At the end of a palletizing robot, a hand must bolt to a hollow reducer through a standard face: ISO 9409-1-160-6-M10, with a 100 mm pilot, six M10 threads on 160 mm and a 10 mm dowel on the same circle. The reducer's output has a 150 mm spigot, to be held 5 mm deep, and six M10 threads on 122 mm. A cable tube with a 38 mm seat is pressed in on the axis. Spent grease leaves the output 44 mm from the axis, 15° clockwise from one of the output's threads as seen from the hand, and has to reach a plug that can be got at from the side. The load is 140 kg, with up to 975 N m of turning torque, in fertiliser dust. The fitters change this piece themselves. 300 a year.

Nearly everything here is round and concentric, so I turn it from C45 and drill the rest. The steel gives the hand's M10 threads a long life. Blackening alone won't keep rust off in fertiliser dust, so the rim and the ring around the reducer's recess, which lie open, must also get two-pack epoxy paint, with the plug's thread masked.

The disc is 200 mm across and 30 mm thick. An 8 mm deep pilot on one face and a 5 mm recess on the other leave a 17 mm web, which is also the tube's press seat. The reducer's screws go in from the hand's side, with heads sunk 10 mm so that the hand's face stays clear. At peak torque each takes 975 / (6 × 0.061) = 2.7 kN, which friction under a tightened M10 holds.

The hand's threads are 17 mm deep and blind. A drilled passage leads the grease out to a plug in the rim. Two jacking holes help to push the flange off its spigot, and a 3 mm mark in the rim serves for zeroing.

The part in FreeCAD (millimetres):

```python
"""Tool flange."""

import math
import FreeCAD as App
import Part
from FreeCAD import Vector


def polar(radius, angle):
    return radius * math.cos(math.radians(angle)), radius * math.sin(math.radians(angle))


def ring(count, circle, start=0):
    return [polar(circle / 2, start + 360 * k / count) for k in range(count)]


HAND_ANGLE = 10
PITCH = {3: 0.5, 4: 0.7, 5: 0.8, 6: 1, 8: 1.25, 10: 1.5, 12: 1.75, 16: 2, 20: 2.5}
CLEAR = {3: 3.4, 4: 4.5, 5: 5.5, 6: 6.6, 8: 9, 10: 11, 12: 13.5, 16: 17.5, 20: 22}
HEAD = {3: 5.5, 4: 7, 5: 8.5, 6: 10, 8: 13, 10: 16, 12: 18, 16: 24, 20: 30}  # ISO 4762
DOWEL = 10


class ZERO:
    mark = 3


RECESS = 5  # a reducer's carrier is centred this deep


class TURN_REDUCER:
    carrier = 150
    carrier_screw = 10
    carrier_screws = ring(6, 122)
    ways = ring(3, 88, 15)


class DRAIN:  # grease goes in on the motor's side of a reducer and leaves on its output side
    inlet = 6
    d = 7
    plug = 8
    thread = 11
    beyond = 5


class TURN_TUBE:
    seat = 38


class TOOL_FLANGE:  # ISO 9409-1-160-6-M10
    d = 200
    thick = 30
    pilot = 100
    pilot_depth = 8
    screws = ring(6, 160, 30)
    dowel = (80, 0)
    jacking = ring(2, 120, 90)


UP = Vector(0, 0, 1)


def turned(*steps):
    """Half the section of a round piece, through (diameter, z) or (diameter, z, chamfer)."""
    points, spots = [], [Vector(s[0] / 2, 0, s[1]) for s in steps]
    for k, step in enumerate(steps):
        if len(step) == 3:
            points += [spots[k] + (spots[(k + way) % len(steps)] - spots[k]).normalize() * step[2] for way in (-1, 1)]
        else:
            points.append(spots[k])
    return Part.Face(Part.makePolygon(points + points[:1]))


def bore(start, direction, d, depth):
    return Part.makeCylinder(d / 2, depth, start, direction)


def holes(points, d, depth):
    """Holes going up from the underside."""
    return [bore(Vector(x, y, 0), UP, d, depth) for x, y in points]


def tapped(points, d, depth):
    """Blind threads, drilled two and a half pitches deeper."""
    return holes(points, d, depth) + holes(points, d - PITCH[d], depth + 2.5 * PITCH[d])


def sunk(points, d, depth):
    """Clearance holes, counterbored for cap screws."""
    return holes(points, CLEAR[d], depth) + holes(points, HEAD[d] + 2, d)


def drain(way, floor, rim, z):
    """Leads spent grease from one of a carrier's ways to a plug in the rim."""
    out = Vector(*way, 0).normalize()
    mouth = out * (rim + 1) + Vector(0, 0, z)
    return [
        bore(Vector(*way, floor), -UP, DRAIN.inlet, floor - z),
        bore(mouth, -out, DRAIN.d, rim - math.hypot(*way) + DRAIN.beyond + 1),
        bore(mouth, -out, DRAIN.plug, DRAIN.thread + 1),
    ]


f = TOOL_FLANGE
section = turned((f.pilot, 0, 1), (f.d, 0, 1), (f.d, f.thick, 1), (TURN_REDUCER.carrier, f.thick, 1), (TURN_REDUCER.carrier, f.thick - RECESS),
                 (TURN_TUBE.seat, f.thick - RECESS, 0.3), (TURN_TUBE.seat, f.pilot_depth), (f.pilot, f.pilot_depth))
flange = section.revolve(Vector(0, 0, 0), UP, 360)

tools = sunk(TURN_REDUCER.carrier_screws, TURN_REDUCER.carrier_screw, f.thick)
tools += tapped(f.screws, 10, 17)
tools += holes([f.dowel], DOWEL, 14)
tools += holes(f.jacking, 8, f.thick)
tools += drain(TURN_REDUCER.ways[1], f.thick - RECESS, f.d / 2, 16)
out = Vector(*polar(-1, -HAND_ANGLE), 0)
tools.append(bore(out * (f.d / 2 + 1) + Vector(0, 0, f.thick - 5), -out, ZERO.mark, ZERO.mark + 1))
for tool in tools:
    flange = flange.cut(tool)

result = flange.removeSplitter()
Part.show(result)
```
